Two trays on a serving robot sit one above the other. This part stands at each side and hangs the lower tray from the upper rack.

Heights count from the top of the lower tray's rim; fore and aft from the tray's middle.
- The upper rim's underside is 239 mm up. Both rims offer a flat strip 16 mm wide and 236 mm long.
- Two steel straps end against the part's inner face, centred 45 mm fore and aft, 26 mm wide, 202 to 230 mm up. They are welded on and carry the load.
- The lower tray, full, puts 55 N on each plate.
- Guests also reach the lower dishes from the side.
- A call button box is screwed to the outside of either plate: two M4 screws 164 mm up, 38 mm fore and aft. Its lead passes 184 mm up, in a grommet for a 14 mm hole.
- Kitchen cleaners, bare hands. 400 a year.

The load is small, so access, welding and safe edges shape the part. It is 1.5 mm stainless steel, laser cut and folded, which needs no tool of its own.

Flanges of 13 mm are folded inward at top and bottom. They fit the 16 mm strips and give the trays flat faces for spot welds. The plate is 232 mm long at the foot and narrows to 194 mm above.

An arch 180 mm wide and 98 mm high opens the side for hands. It also cuts the lower flange into two feet, each 26 mm long. Beside the arch each leg is about 25 mm wide, and 13 mm at a hole. A foot's 28 N pulls about 6 mm off the plate and bends that section with 0.17 N·m, or 35 MPa. Nine 12 mm holes follow the arch.

Both plates have the button box's holes, so one part serves either side. The cut edges have a 0.3 mm chamfer from both faces, because guests touch them and the laser leaves them sharp. It runs along the outline, the arch and the holes, and leaves 0.9 mm of the sheet's thickness between. The plate is then polished.

CAD program (CadQuery, mm):

```python
"""Side plate."""

import cadquery as cq
from math import cos, radians, sin

PALM_Z = 990
TRAY_DEPTH = 32
TRAY_T = 0.8
STRAP_T = 5
UPPER_RIM_Z, LOWER_RIM_Z = PALM_Z + STRAP_T + TRAY_DEPTH + TRAY_T, 788
SIDE_T, SIDE_FOOT, SIDE_TOP, SIDE_KNEE, SIDE_FLANGE = 1.5, 232, 194, 140, 13
SIDE_H = UPPER_RIM_Z - TRAY_T - LOWER_RIM_Z
ARCH_A, ARCH_B, ARCH_HOLE = 90, 95, 12
ARCH_HOLES = [(103 * cos(radians(a)), 118 * sin(radians(a))) for a in range(14, 167, 19)]
BOX_Z = 972
BOX_POSTS = [(38, -20), (-38, -20)]
LEAD_HOLE = 14
EDGE_BREAK = 0.3  # chamfer on the cut edges, which guests touch
CLEAR = {4: 4.5, 5: 5.5, 6: 6.6, 8: 9}


def block(y, z, height, radius):
    """A long block from y to the sheet's far side, with its two far edges along x rounded."""
    return (
        cq.Workplane("XY", origin=(0, t - SIDE_FLANGE, z))
        .box(2 * SIDE_FOOT, y - (t - SIDE_FLANGE), height, centered=(True, False, False))
        .edges("|X and >Y")
        .fillet(radius)
    )


t, bend, box = SIDE_T, 2 * SIDE_T, BOX_Z - LOWER_RIM_Z
folded = block(t, 0, SIDE_H, bend).cut(block(0, t, SIDE_H - 2 * t, t))

# The ends slope from above the bend, so that the chamfer runs through it
side = [(SIDE_FOOT / 2, -1), (SIDE_FOOT / 2, 2 * bend), (SIDE_TOP / 2, SIDE_KNEE), (SIDE_TOP / 2, SIDE_H + 1)]
outline = (
    cq.Workplane("XZ")
    .polyline(side + [(-x, z) for x, z in reversed(side)])
    .close()
    .extrude(20, both=True)
)
arch = cq.Workplane("XZ").slot2D(2 * (ARCH_B + bend), 2 * ARCH_A, 90).extrude(20, both=True)
arch_holes = cq.Workplane("XZ").pushPoints(ARCH_HOLES).circle(ARCH_HOLE / 2).extrude(20, both=True)
box_holes = (
    cq.Workplane("XZ")
    .pushPoints([(x, box + z) for x, z in BOX_POSTS])  # the button box fits either side
    .circle(CLEAR[4] / 2)
    .extrude(20, both=True)
)
lead_hole = cq.Workplane("XZ").pushPoints([(0, box)]).circle(LEAD_HOLE / 2).extrude(20, both=True)

plate = folded.intersect(outline).cut(arch).cut(arch_holes).cut(box_holes).cut(lead_hole)

result = (
    plate.edges("<Y or (not |X)")  # the other edges along x are bend lines
    .filter(lambda e: e.Length() > 1.1 * t)  # without those across the sheet's thickness
    .chamfer(EDGE_BREAK)
)
```
